We need 80 small wheels a year that carry a 2.3 kg model excavator on the lower run of its rubber tracks. Each turns on a fixed 3 mm steel axle between two frame walls 12.6 mm apart. The axle's centre is 7 mm above the belt's running face. Two rows of guide horns, 2.5 mm high, stand on that face; the gap between the rows is 6 mm, centred between the walls. The wheel runs in this gap and keeps the belt in line. On a stone, one wheel may carry the whole machine, 23 N. Speed is about 60 mm/s at the rim. Dry sand gets everywhere, and nobody will oil it.

The load is small: 23 N on a 3 mm axle over 12 mm is 0.6 MPa. PETG runs on steel at that pressure without a bush, so the wheel is one print. It stands with its axis upright, which keeps the rim round. The rim's underside juts out flat 2.6 mm beyond the lower hub, 3.5 mm above the bed, so it is printed on support. The bore is drilled to 3.2 mm. The 0.2 mm of play leaves sand room to fall out.

The axle's height sets the diameter at 14 mm. The rim is 5 mm wide, 0.5 mm clear of the horns on each side, with 0.4 mm chamfers to lead it back between them. Beside the rim the hub drops to 8 mm. That leaves 3 mm above the belt for horns 2.5 mm high. The hub is 12 mm long and so spaces the wheel between the walls with 0.3 mm play a side; no washers are needed.

The part in CadQuery (millimetres):

```python
"""Track roller."""

import cadquery as cq

PIN_FREE = 3.2                            # a printed wheel or link that runs on a pin
RIM_W = 5
HUB_W = 12
ROLLER_D = 14

diameter = ROLLER_D
hub = 8

r, w, h = diameter / 2, RIM_W / 2, HUB_W / 2

result = (
    cq.Workplane("XZ")
    .polyline([(PIN_FREE / 2, -h), (hub / 2, -h), (hub / 2, -w), (r - 0.4, -w), (r, 0.4 - w), (r, w - 0.4), (r - 0.4, w), (hub / 2, w),
               (hub / 2, h), (PIN_FREE / 2, h)])
    .close()
    .revolve(360, (0, 0, 0), (0, 1, 0))
)
```
